Two small shafts in a robot's wrist each run in a sleeve that is built on the bench and pushed into a casting. One design serves both places, so 800 are needed a year. Datum: the casting's face; outward is positive.
- The casting has a 40 mm bore, 30 deep, and four M4 threads on 49, 10 deep.
- The shaft is up to 15 mm thick and runs in two bearings of 28 × 8. One gear's hub begins at +22, the other's at −20, each behind a 1 mm shim or a gap.
- In one place the sleeve also carries the swinging fork: a bearing of bore 60 sits at +11 to +21, with up to 5 kN across it.
- There a 60 mm lip seal runs at +3.5 to +10.5, in grease.

The two gears leave 42 mm, and the sleeve uses 40 of it, from −19 to +21. That puts the shaft's bearings at its ends, 32 mm apart between centres, which steadies the gears best. Between them the bore narrows to 24 mm and gives both outer rings a shoulder.

Outside, a 40 mm shank, 19 mm long, fits the casting and carries the side load. A head of 60 mm takes the fork's bearing and the seal. One diameter serves both, with the seal's track hardened and ground together with the seats. C45 allows that, and the round shape is turned.

The four M4 screws have to pass through the head, under the bearing's seat. Their heads are sunk 13 mm in 8 mm counterbores, so 16 mm screws reach 8 mm into the casting. This leaves only 1.5 mm of wall to the 60 mm seat, the sleeve's thinnest place.

The part in CadQuery (millimetres):

```python
"""Bearing sleeve. The casting's face lies at z = -50 here, and outward is -z."""

import cadquery as cq

SLIP = 0.04
PRESS = 0.01
LEAD_IN = 0.5
CLEAR = {3: 3.4, 4: 4.5, 5: 5.5, 6: 6.6, 8: 9, 10: 11, 12: 13.5, 16: 17.5, 20: 22}
COUNTERBORE = {4: 8, 5: 10, 6: 11, 8: 15, 10: 18, 12: 20, 16: 26}

BEARINGS = {"6001": (12, 28, 8), "6005": (25, 47, 12), "6801": (12, 21, 5), "6805": (25, 37, 7), "6809": (45, 58, 7), "6812": (60, 78, 10)}
KNUCKLE_HALF_W = 50
CARTRIDGE_D, CARTRIDGE_OUT, CARTRIDGE_IN, CARTRIDGE_SUNK = 40, -71, -31, 13
PCD, COUNT, M = 49, 4, 4
SEAT_6001 = BEARINGS["6001"][1] - PRESS

journal_r = (BEARINGS["6812"][0] + PRESS) / 2
spigot_r = (CARTRIDGE_D - SLIP) / 2
seat_r = SEAT_6001 / 2
bore_r = 24 / 2

# Outside and inside as (r, z), with a lead-in on each square outer corner
outside = [
    (journal_r - LEAD_IN, CARTRIDGE_OUT),
    (journal_r, CARTRIDGE_OUT + LEAD_IN),
    (journal_r, -KNUCKLE_HALF_W - LEAD_IN),
    (journal_r - LEAD_IN, -KNUCKLE_HALF_W),
    (spigot_r, -KNUCKLE_HALF_W),
    (spigot_r, CARTRIDGE_IN - LEAD_IN),
    (spigot_r - LEAD_IN, CARTRIDGE_IN),
]
inside = [
    (seat_r + LEAD_IN, CARTRIDGE_OUT),
    (seat_r, CARTRIDGE_OUT + LEAD_IN),
    (seat_r, CARTRIDGE_OUT + 8),
    (bore_r + LEAD_IN, CARTRIDGE_OUT + 8),
    (bore_r, CARTRIDGE_OUT + 8 + LEAD_IN),
    (bore_r, CARTRIDGE_IN - 8 - LEAD_IN),
    (bore_r + LEAD_IN, CARTRIDGE_IN - 8),
    (seat_r, CARTRIDGE_IN - 8),
    (seat_r, CARTRIDGE_IN - LEAD_IN),
    (seat_r + LEAD_IN, CARTRIDGE_IN),
]

part = cq.Workplane("XZ").polyline(outside + inside[::-1]).close().revolve(360, (0, 0, 0), (0, 1, 0))

# The bolt circle starts half a pitch off the plane's x
result = (
    part.faces("<Z")
    .workplane(origin=(0, 0, CARTRIDGE_OUT))
    .polarArray(PCD / 2, 180 / COUNT, 360, COUNT)
    .cboreHole(CLEAR[M], COUNTERBORE[M], CARTRIDGE_SUNK)
)
```
